- Closes the back of a small loudspeaker in a robot's base, so that sound from behind the cone can't cancel the sound in front. It also holds the speaker down.
- Heights are from the table, radii from the speaker's axis.
- Speaker: 40 mm across, facing down, rim from 8 to 10.5 mm high, magnet 22 mm across reaching 23 mm. A foam ring 1.5 mm thick lies on the rim.
- Two bosses for 2.9 mm screws end 11.5 mm high at 27 mm radius, opposite each other.
- A 1.6 mm lead leaves at 113 degrees from one screw, anticlockwise seen from above, with its plug already fitted.
- On top lies a 0.5 mm PET film, 67 mm across, on which a cable coil slides. The coil's underside is 28.2 mm high.

The box is a cup with a flange, moulded in ABS in one straight draw.

Its flange lands on the bosses at 11.5 mm, 1 mm above the speaker's rim. That squeezes the 1.5 mm foam by a third, so two screws seal and clamp at once. A short skirt, 40.4 mm inside, laps the rim by 1.5 mm and centres the speaker.

The cup is 34 mm across inside, and its ceiling at 25 mm clears the magnet by 2 mm. Behind the speaker this gives about 12 cm³, less the magnet. The flat top at 27 mm takes the film and leaves 0.7 mm under the coil. The film overhangs this 38 mm top by 14.5 mm all round, but the coil weighs only a few grams and bends it by less than 0.1 mm.

A closed hole would not pass the plug. The lead therefore lies in a notch about 2 mm wide, open at the cup's mouth, and a drop of adhesive seals it.

The part in FreeCAD (millimetres):

```python
"""Speaker box."""

import math
import FreeCAD as App
import Part
from FreeCAD import Vector

LEAD = 0.3  # lead-in chamfer
ROOT = 0.5  # blend at the cup's foot and inside its ceiling
BIG = 2.9  # thread-forming screws
CLEAR = {BIG: 3.2}
SPEAKER_D = 40
SPEAKER_Z = 8
BOX_Z, BOX_TOP, BOX_WALL, BOX_BORE, BOX_SCREW_R = 11.5, 27, 2, 34, 27
BOX_ANGLE = 315
BOX_NOTCH = (1.8, 2.7)
INLET_SOCKETS = {"harness": (4, 54), "speaker": (2, 68)}
SPEAKER_LEAD_ANGLE = INLET_SOCKETS["speaker"][1]


def lean(height, degrees):
    return abs(height) * math.tan(math.radians(degrees))


def turned(*corners):
    """A solid of revolution about Z through (radius, height) corners."""
    points = [Vector(r, 0, z) for r, z in corners]
    face = Part.Face(Part.makePolygon(points + points[:1]))
    return face.revolve(Vector(0, 0, 0), Vector(0, 0, 1), 360)


def peg(d, tip, root, draft):
    """A boss or core pin along Z, d across at its tip and wider toward its root."""
    return Part.makeCone(d / 2 + lean(root - tip, draft), d / 2, tip - root, Vector(0, 0, root))


def feet(part, height, radius):
    """The circles about Z of this radius that lie in the level plane at this height."""
    circles = [edge for edge in part.Edges if isinstance(edge.Curve, Part.Circle)]
    return [
        edge for edge in circles
        if edge.Curve.Center.distanceToPoint(Vector(0, 0, height)) < 0.001
        and abs(edge.Curve.Radius - radius) < 0.001
    ]


def slot(length, width, z, height):
    """A round-ended plate along X, length between the centres of its ends."""
    x, r = length / 2, width / 2
    outline = Part.Wire([
        Part.makeLine(Vector(-x, -r, z), Vector(x, -r, z)),
        Part.Arc(Vector(x, -r, z), Vector(x + r, 0, z), Vector(x, r, z)).toShape(),
        Part.makeLine(Vector(x, r, z), Vector(-x, r, z)),
        Part.Arc(Vector(-x, r, z), Vector(-x - r, 0, z), Vector(-x, -r, z)).toShape(),
    ])
    return Part.Face(outline).extrude(Vector(0, 0, height))


def box_notch():
    """The way out for the speaker's lead: open to the box's mouth, so that the lead is laid in with its plug on, and sealed with a drop of adhesive."""
    width, height = BOX_NOTCH
    x, top = SPEAKER_D / 2 - 4, BOX_Z + height
    low = (width + 0.2) / 2
    high = low - lean(top - SPEAKER_Z, 1)
    section = Part.makePolygon([
        Vector(x, -low, SPEAKER_Z),
        Vector(x, low, SPEAKER_Z),
        Vector(x, high, top),
        Vector(x, -high, top),
        Vector(x, -low, SPEAKER_Z),
    ])
    notch = Part.Face(section).extrude(Vector(8, 0, 0))
    return notch.rotated(Vector(0, 0, 0), Vector(0, 0, 1), SPEAKER_LEAD_ANGLE - BOX_ANGLE)


rim = SPEAKER_D / 2 + 0.2  # the skirt centres the speaker
plate_top = BOX_Z + BOX_WALL
box = turned(
    (0, plate_top),
    (rim + 1.8, plate_top),
    (rim + 1.8, SPEAKER_Z + 1),
    (rim + LEAD, SPEAKER_Z + 1),
    (rim, BOX_Z),
    (0, BOX_Z),
)
box = box.fuse(slot(2 * BOX_SCREW_R, 8, BOX_Z, BOX_WALL)).removeSplitter()
for x in (-BOX_SCREW_R, BOX_SCREW_R):
    box = box.cut(Part.makeCylinder(CLEAR[BIG] / 2, BOX_WALL + 2, Vector(x, 0, BOX_Z - 1)))

box = box.fuse(peg(BOX_BORE + 2 * BOX_WALL, BOX_TOP, plate_top, 1)).removeSplitter()
box = box.cut(peg(BOX_BORE, BOX_TOP - BOX_WALL, BOX_Z, 1)).removeSplitter()

foot_radius = BOX_BORE / 2 + BOX_WALL + lean(BOX_TOP - plate_top, 1)
corners = feet(box, plate_top, foot_radius) + feet(box, BOX_TOP - BOX_WALL, BOX_BORE / 2)
box = box.makeFillet(ROOT, corners)
box = box.cut(box_notch()).removeSplitter()

result = box
Part.show(result)
```
